- Closes the outside of a leg brace's knee hinge, and gives the hinge pin's head a face to turn on.
- Datum: the pin's axis on the shin plate's outer face. Angles run from down the leg (0°) to the rear (90°).
- A bush 10 mm across stands 0.5 mm out of the plate, on the axis.
- The pin's head, 17 mm across, turns 2.25 mm above the plate.
- Two 5 mm stop pins end flush with the plate, at radius 13, 25° and 225°. They must not creep out.
- The plate has three M2.5 threads at radius 14, at 90°, 255° and 295°.
- The shin's sheath begins 33.5 mm below the axis.
- The knee turns through 120°. Sweat and dust get in; nobody oils it.
- Each brace has one hinge on either side of the knee. 40 a year.

The pin's head turns on this part without oil, so I make it of acetal. It is flat, and 2 mm thick, which leaves the head 0.25 mm of play. A laser cuts it from sheet with all its holes, and no tool has to be paid for.

The outline is an oval 44 mm wide and 53 high, with its middle 6 mm below and 3 mm before the pin. It covers both stop pins, so they cannot creep out, and ends about 1 mm above the shin's sheath.

The centre hole is 10.5 mm, clear of the bush. Three 2.7 mm holes take M2.5 button screws, whose heads stay about 3 mm clear of the pin's head. The rear hole has the least material outside it, about 3 mm.

There are no countersinks, so either face can lie outward. Turned over, the same piece fits the hinge on the other side of the knee.

CAD program (CadQuery, mm):

```python
"""Hinge cover."""

import math
import cadquery as cq

CLEAR = {2: 2.2, 2.5: 2.7, 3: 3.4, 4: 4.5, 5: 5.5}
FLANGED_BUSH_COMPOSITE_OD = 10  # housing bore
BUSH_OD = FLANGED_BUSH_COMPOSITE_OD
HINGE_COVER, COVER_MIDDLE = (44, 54, 2), (6, -3)  # its middle lies below and before the pin
COVER_SCREW_R, COVER_SCREWS = 14, [90, 255, 295]


def polar(r, angle, *z):
    return (r * math.cos(math.radians(angle)), r * math.sin(math.radians(angle)), *z)


width, height, thick = HINGE_COVER
cover = (
    cq.Workplane("XY", origin=(*COVER_MIDDLE, 0))
    .moveTo(-height / 2, 0)
    .threePointArc((0, width / 2), (height / 2, 0))
    .threePointArc((0, -width / 2), (-height / 2, 0))
    .close()
    .extrude(thick)
    .edges("|Z")
    .fillet(12)
)
bore = cq.Workplane("XY").circle(BUSH_OD / 2 + 0.25).extrude(thick)
screws = (
    cq.Workplane("XY")
    .pushPoints([polar(COVER_SCREW_R, a) for a in COVER_SCREWS])
    .circle(CLEAR[2.5] / 2)
    .extrude(thick)
)

result = cover.cut(bore).cut(screws)
```
